Shaft of a servo motor, 3,000 rpm. Distances run rearward from the output shoulder.
- Output, forward: 14 k6 x 30, key 5 x 5 x 20 at mid-length, M5 end thread. 370 N across at mid-length, 70 N inward, 9.6 N m peak.
- Rubber seal lip on 17 mm, at 5.
- Bearing bore 17, from 13.5 to 25.5.
- Rotor core, 60.5 to 174.5: four packs, bore 23 JS10, pressed on from the front; notches 4.1 wide, to 13.3 radius, take one 4 mm key.
- Balance ring, bore 22 H7, at each end of the core; a recess toward the core, 27 across and 1.9 deep, goes over the key's end in front and the shaft's collar behind.
- Brake hub, 195 to 230: bore 15, 5 mm key.
- Bearing bore 15, 230.3 to 241.3; shim 0.3, then a circlip.
- Resolver rotor: bore 10, 244.8 to 260.8, held by an M10 x 0.75 nut.
- Encoder: bore 8, end at 285, M4 screw.
- 5,000 a year.

The order of assembly sets the steps. Diameters fall away on both sides of one collar, 26 across, so everything slides on from its own end and the packs have a stop to be pressed against.

I turn it from C45, one end after the other against a tailstock, and grind the seats. The seal's track is induction hardened, because the lip would wear a groove in soft steel. A short cone from 16.5 to 17 leads that lip on.

The output keyway is the weak place. With an 11 mm core left, 9.6 N m gives 37 MPa of shear and the belt 28 MPa of bending, about 70 MPa combined; C45 yields above 300.

The core's seat measures 23.08 over a knurl, which grips even the loosest pack by 0.02. Its keyway is 110 long and starts ahead of the core, so a pack finds the key before it meets the knurl. The balance rings sit on 22.06. Both ends have threaded centres, which serve the lathe first and the M5 and M4 screws later.

CAD program (build123d, mm):

```python
"""Shaft. z = 0 is the output shoulder and z points to the output end, so the brief's rearward distances are negative z."""

from collections import namedtuple
from math import radians, tan
from build123d import *

SHIELD_L = 51
HOUSING_L = 155
REAR_L = 55
GASKET_T = 0.5
HOUSING_AT = -SHIELD_L
REAR_AT = HOUSING_AT - HOUSING_L
CASE_AT = REAR_AT - REAR_L - GASKET_T
LEAD_IN = 0.5
M4 = (4, 0.7)
M5 = (5, 0.8)
BRAKE_SEAT = -22
SHOULDER_T = 3
SHEET_T, STATOR_SHEETS, STACK_AT = 0.5, 230, -60
STACK_L = STATOR_SHEETS * SHEET_T
MAGNET_RINGS = 4
RING_SHEETS = 57
RING_L = RING_SHEETS * SHEET_T
CORE_L = MAGNET_RINGS * RING_L
CORE_AT = STACK_AT - (STACK_L - CORE_L) / 2
CORE_END = CORE_AT - CORE_L
CORE_BORE = 23
CORE_PRESS = 0.08
CORE_COLLAR_D, CORE_COLLAR_T, CORE_LEAD = 26, 2, 1.2  # the packs are pressed against this collar of the shaft
BALANCE_BORE = 22
BALANCE_PRESS = 0.06
FRONT_BEARING, FRONT_BEARING_AT = (17, 40, 12, 24.4), -13.5  # 6203
REAR_BEARING = (15, 35, 11, 21.4)  # 6202
CLIP_GROOVE_D = 14.3
CLIP_GROOVE_W = 1.1
SHIM_T = 0.3
SEAT_FIT = 0.01
SLIP_FIT = 0.02
BRAKE_PILOT_L = 2
HUB_END = 33
BRAKE_AT = REAR_AT + BRAKE_SEAT
REAR_BEARING_AT = BRAKE_AT - BRAKE_PILOT_L - SHIM_T
REAR_BEARING_END = REAR_BEARING_AT - REAR_BEARING[2]
CLIP_AT = REAR_BEARING_END - SHIM_T
RESOLVER_SEAT = REAR_BEARING_END - REAR_AT - SHOULDER_T
RESOLVER_L = 16
RESOLVER_BORE = 10
RESOLVER_AT = REAR_AT + RESOLVER_SEAT
ENCODER_BORE = 8
ENCODER_AT = CASE_AT - 6.5
ENCODER_SOCKET = 17
SHAFT_END_D, SHAFT_END_L, SHAFT_D = 14, 30, 21
END_SHOULDER_D, END_SHOULDER_L = 16.5, 1  # the seat of the pulley's hub, and the cone behind it that leads the seal on
KEY_W, KEY_DEPTH, KEY_L, BRAKE_KEY_L = 5, 3, 20, 16
KEY_PRESS = 0.03  # P9
KEY_AT, BRAKE_KEY_AT = SHAFT_END_L / 2, BRAKE_AT + HUB_END - 12
CORE_KEY_W, CORE_KEY_DEPTH, CORE_KEY_L, CORE_KEY_LEAD = 4, 2.5, 110, 1.5
CORE_KEY_AT = CORE_AT + CORE_KEY_LEAD - CORE_KEY_L / 2  # its end meets a pack before the knurl does
RING_SEAT_L, SHAFT_HOLE_L = 9, 12.5
CORE_SEAT_D = CORE_BORE + CORE_PRESS  # over the knurl
NUT_THREAD, NUT_H, NUT_RELIEF_D = (10, 0.75), 5, 8.8
RESOLVER_SHOULDER = RESOLVER_AT - 0.5
NUT_SEAT = RESOLVER_SHOULDER - RESOLVER_L
NUT_RELIEF = (NUT_SEAT + 1, NUT_SEAT + 2.5)
TAIL_AT, TAIL_END = NUT_SEAT - NUT_H - 1, ENCODER_AT - ENCODER_SOCKET


def half_section(*points):
    """A section to revolve about z, from (diameter, z) or (diameter, z, corner radius)."""
    with BuildSketch(Plane.XZ) as section:
        Polygon(*[(p[0] / 2, p[1]) for p in points], align=None)
        for d, z, radius in (p for p in points if len(p) == 3):
            fillet(section.vertices().sort_by_distance((d / 2, z, 0))[0], radius)
    return section.sketch


def ring(outside, bore, z0, z1):
    return half_section((bore, z0), (outside, z0), (outside, z1), (bore, z1))


def drill_depth(thread, length):
    return length + 3 * thread[1]


def blind_holes(diameter, length, places, plane, core_d=None, core_l=None):
    """Holes that go in against the plane's normal: a thread or reamed bore, and the drill's hole and point under it."""
    core_d, core_l = core_d or diameter, core_l or length
    under = [(core_d, -length), (core_d, -core_l)] if core_l > length else []
    with BuildPart() as hole:
        revolve(half_section((0, 1), (diameter, 1), (diameter, -length), *under, (0, -core_l - core_d / 2 * tan(radians(20)))))
    return [plane * Pos(*p) * hole.part for p in places]


def tapped_holes(thread, length, places, plane):
    return blind_holes(thread[0], length, places, plane, thread[0] - thread[1], drill_depth(thread, length))


def front_face(z):
    return Plane.XY.offset(z)


def back_face(z):
    """Looks rearward; its y is the piece's -y."""
    return Plane((0, 0, z), x_dir=(1, 0, 0), z_dir=(0, 0, -1))


def shaft_front():
    """(diameter, z) from the shaft end to the core's collar."""
    end, journal, seat = SHAFT_END_D + SEAT_FIT, FRONT_BEARING[0] + SEAT_FIT, BALANCE_BORE + BALANCE_PRESS
    shoulder = FRONT_BEARING_AT - FRONT_BEARING[2]
    return [(end - 2 * LEAD_IN, SHAFT_END_L), (end, SHAFT_END_L - LEAD_IN), (end, 0), (END_SHOULDER_D, 0), (journal, -END_SHOULDER_L), (journal, shoulder), (SHAFT_D, shoulder),
            (SHAFT_D, CORE_AT + RING_SEAT_L + 1), (seat, CORE_AT + RING_SEAT_L), (seat, CORE_AT + CORE_LEAD), (CORE_SEAT_D - 0.3, CORE_AT + CORE_LEAD),
            (CORE_SEAT_D, CORE_AT), (CORE_SEAT_D, CORE_END), (CORE_COLLAR_D, CORE_END)]


def shaft_rear():
    """(diameter, z) from the tail to the core's collar."""
    tail, resolver, journal, seat = ENCODER_BORE - SLIP_FIT, RESOLVER_BORE - SLIP_FIT, REAR_BEARING[0] + SEAT_FIT, BALANCE_BORE + BALANCE_PRESS
    thread, hub = NUT_THREAD[0], BRAKE_AT + HUB_END
    return [(tail - 2 * LEAD_IN, TAIL_END), (tail, TAIL_END + LEAD_IN), (tail, TAIL_AT), (NUT_RELIEF_D, TAIL_AT), (thread, TAIL_AT + 0.6), (thread, NUT_RELIEF[0]),
            (resolver, NUT_RELIEF[1]), (resolver, RESOLVER_SHOULDER), (journal - 0.6, RESOLVER_SHOULDER), (journal, RESOLVER_SHOULDER + 0.3), (journal, hub), (SHAFT_D, hub),
            (SHAFT_D, CORE_END - RING_SEAT_L - 1), (seat, CORE_END - RING_SEAT_L), (seat, CORE_END - CORE_COLLAR_T), (CORE_COLLAR_D - 0.6, CORE_END - CORE_COLLAR_T),
            (CORE_COLLAR_D, CORE_END - CORE_COLLAR_T + 0.3)]


CENTRES = ((M5, 6.5, SHAFT_END_L), (M4, 5, TAIL_END))  # thread, mouth of the 60 degree cone (smaller than DIN 332 D has it), end face
Key = namedtuple("Key", "seat at length width depth")  # DIN 6885 A
OUTPUT_KEY, BRAKE_KEY = Key(SHAFT_END_D, KEY_AT, KEY_L, KEY_W, KEY_DEPTH), Key(REAR_BEARING[0], BRAKE_KEY_AT, BRAKE_KEY_L, KEY_W, KEY_DEPTH)
CORE_KEY = Key(CORE_BORE, CORE_KEY_AT, CORE_KEY_L, CORE_KEY_W, CORE_KEY_DEPTH)


def key_plane(key):
    return Plane((0, key.seat / 2 - key.depth, key.at), x_dir=(0, 0, 1), z_dir=(0, 1, 0))


with BuildPart() as shaft:
    revolve(half_section((0, SHAFT_END_L), *shaft_front(), *shaft_rear()[::-1], (0, TAIL_END)))
    revolve(ring(SHAFT_D, NUT_RELIEF_D, *NUT_RELIEF), mode=Mode.SUBTRACT)
    revolve(ring(SHAFT_D, CLIP_GROOVE_D, CLIP_AT - CLIP_GROOVE_W, CLIP_AT), mode=Mode.SUBTRACT)
    for (thread, mouth, z), face, way in zip(CENTRES, (front_face, back_face), (-1, 1)):
        add(tapped_holes(thread, SHAFT_HOLE_L, [(0, 0)], face(z)), mode=Mode.SUBTRACT)
        revolve(half_section((0, z), (mouth, z), (0, z + way * mouth / 2 / tan(radians(30)))), mode=Mode.SUBTRACT)
    for key in (OUTPUT_KEY, CORE_KEY, BRAKE_KEY):
        with BuildSketch(key_plane(key)):
            SlotOverall(key.length, key.width - KEY_PRESS)
        extrude(amount=key.width, mode=Mode.SUBTRACT)

result = shaft.part
```
